A cleaning robot charges by driving onto a dock, whose sprung contacts press against two metal faces under its front. This part is one of those faces; each robot has two, so 40,000 a year. It mounts on a plastic floor 3 mm thick. Measured down from the floor's underside, three ribs end at 3.8 mm and can back the part, and the bottom cover's lower face lies at 4 mm, with an opening of 21 by 17 mm round it. The contact face should stand slightly proud of the cover, without an edge that catches on cables. It carries 1 A at 24 V to a wire soldered above the floor, and gets wet with disinfectant.

The part has to be a contact face, its own fastening and a solder tag. Folded sheet does all three, and one progressive die makes it. I use brass 0.5 mm thick, since it conducts, bends and solders well, and plate it with nickel against the disinfectant.

With the ribs ending at 3.8 mm, that thickness puts the face at 4.3 mm, 0.3 mm proud of the cover. The plate is 17 by 16 mm with rounded corners. A 4 mm wide strip leaves it on each side and bends up, so the part measures 20 mm overall and fits the opening. The bends turn the strips' ends away from passing cables, but they lie at left and right, and the robot drives forward. Cut square, the plate's front and rear edges would stand 0.3 mm proud of the cover, where a cable can catch. So the die also rounds the contact face's edge to a radius of 0.3 mm all round the plate, except where the strips leave it, with the burr on the upper side. The round reaches up to the level of the cover's face. The strips' sides stay square, but they lie 6 mm in from the plate's front and rear edges, where a passing cable already rests on the contact face.

Both strips go through slots in the floor and are folded outward by 3.5 mm on top. That clamps the plate against the ribs without screws, and one folded tab takes the wire. A strip's section of 2 mm² is ample for 1 A.

The part in build123d (millimetres):

```python
"""Charging pad. Its contact face lies on z = 0. Two tabs pass the chassis floor and are folded over; one takes the wire."""

import math
from build123d import *

FLOOR_Z1 = 17
PAD_Z = 9.7
PAD_W = 20
PAD_L = 16
PAD_T = 0.5
PAD_CORNER = 1.5
PAD_ROUND = 0.3  # as much as the contact face stands proud of the cover
PAD_LEG_W = 4
PAD_FOLD = 3.5
folded = True

x, low, high, r = (PAD_W - PAD_T) / 2, PAD_T / 2, FLOOR_Z1 - PAD_Z + PAD_T / 2, 1.5 * PAD_T
tab = [(x, high), (x + PAD_FOLD, high)] if folded else [(x, high + PAD_FOLD - r * (2 - math.pi / 2))]
with BuildPart() as plate:
    with BuildSketch(Plane.XZ):
        with BuildLine():
            FilletPolyline(*[(-a, b) for a, b in tab[::-1]], (-x, low), (x, low), *tab, radius=r)
        trace(line_width=PAD_T)
    extrude(amount=PAD_LEG_W / 2, both=True)
    with BuildSketch():
        RectangleRounded(PAD_W - 6 * PAD_T, PAD_L, PAD_CORNER)
    extrude(amount=PAD_T)
    rim = [e for e in plate.faces().sort_by(Axis.Z)[0].edges() if abs((e @ 0.5).X) < PAD_W / 2 - 3 * PAD_T + 0.1]  # the plate's edges, without the strips'
    fillet(rim, PAD_ROUND)  # lets cables slide past; the burr lies on the upper side

result = plate.part
```
